Inside each wing of a survey drone, 250 mm from the middle plane, a 12 mm tube that locates the wing must be tied to the 22 mm main spar. In the wing's own frame, with x aft of the nose and z above the chord plane, the spar's axis is at x 455, z 8.2 and the tube's at x 560, z 5.5; leads pass between them through x 479 to 511, z 4 to 12. The skins' outer faces form a 12.5% thick aerofoil from x 362 to 629.5, and their inner faces lie 0.85 mm inside it. One lift rotor at full thrust twists the wing and loads the tube here with about 115 N up or down; 300 ties are made a year.

A flat rib across the section ties the tubes together and also supports both skins. It is routed from 2 mm phenolic laminate, which glues well to the metal tubes and needs no tool of its own. A laser would char the edges, and all the rib's glue joints are on its edges.

Its outline lies 1 mm inside the outer surface, with a slightly thinner section, so glue has room all round and a little more at the crest. The rib stops at x 610.

The tube holes are 22.2 and 12.2 mm, for a 0.1 mm bond line. The 115 N spread over 12 × 2 mm of bearing gives 4.8 MPa.

A 42 × 19 mm slot takes the leads with room to thread them. Three shorter slots, 24 mm long, save mass. The strips above and below the cable slot are only about 4 mm high. They rely on the skins bonded to the rim to share the shear, so that bond matters.

CAD program (CadQuery, mm):

```python
"""Inner rib. Ties the rear sleeve to the spar; a sketch of (x, z), with slots for the cables and for lightness."""

import math
import cadquery as cq

BOND = 0.1
PLATE = 2  # frames, ribs and trays
THICK, CAMBER, EDGE = 0.125, 0.03, 0.85  # the section; the trailing edge is two skins thick
SPAR = (455, 8.2)
REAR_SPAR = (560, 5.5)
SLEEVE_D = 22
REAR_SLEEVE_D = 12
RIB_Y, RIB_ROOM, RIB_THICK = 250, 1, 0.1242  # the flat rib leaves a fuller bond line at the crest
CABLE_X = 496  # the cable way along the half-chord line


def lead(y):
    return 347 + 0.061 * y


def trail(y):
    return 645 - 0.062 * y


def ordinate(u, chord, side, thick=THICK, camber=CAMBER, edge=EDGE):
    """Height of a four-digit NACA section at the share u of its chord; side is 1 above and -1 below."""
    half = 5 * thick * (0.2969 * math.sqrt(u) - 0.126 * u - 0.3516 * u ** 2 + 0.2843 * u ** 3 - 0.1036 * u ** 4)
    mean = camber * ((0.8 * u - u * u) / 0.16 if u < 0.4 else (0.2 + 0.8 * u - u * u) / 0.36)
    return chord * (mean + side * half) + side * edge * u


def aerofoil(x0, x1, inset, thick=THICK):
    """A section from x0 to x1, moved in by inset."""
    def point(u, side):
        z, ahead = (ordinate(v, x1 - x0, side, thick) for v in (u, u + 1e-9))
        slope = (ahead - z) / (1e-9 * (x1 - x0))
        step = side * inset / math.hypot(1, slope)
        return cq.Vector(x0 + u * (x1 - x0) + slope * step, z - step, 0)

    end = 1
    while point(end, 1).y - point(end, -1).y < 0.9:
        end -= 0.0005
    shares = [end * (1 - math.cos(math.pi * k / 20)) / (1 - math.cos(math.pi * 14 / 20)) for k in range(15)]
    points = [point(u, 1) for u in shares[::-1]] + [point(u, -1) for u in shares[1:]]
    return cq.Wire.assembleEdges([
        cq.Edge.makeSpline(points, parameters=list(range(29))),
        cq.Edge.makeLine(points[-1], points[0]),
    ])


def on_wing(x, y, side):
    chord = trail(y) - lead(y)
    return ordinate((x - lead(y)) / chord, chord, side)


profile = (
    cq.Sketch()
    .face(aerofoil(lead(RIB_Y), trail(RIB_Y), RIB_ROOM, RIB_THICK))
    .push([(655, 0)]).rect(90, 60, mode="s").reset()
    .push([SPAR]).circle(SLEEVE_D / 2 + BOND, mode="s").reset()
    .push([REAR_SPAR]).circle(REAR_SLEEVE_D / 2 + BOND, mode="s").reset()
)
for x in (CABLE_X, 394, 424, 533):
    top, bottom = on_wing(x, RIB_Y, 1), on_wing(x, RIB_Y, -1)
    width, height = 42 if x == CABLE_X else 24, round(top - bottom - 11)
    profile = profile.push([(x, (top + bottom) / 2)]).slot(width - height, height, mode="s").reset()

result = cq.Workplane("XY").placeSketch(profile).extrude(PLATE / 2, both=True)
```
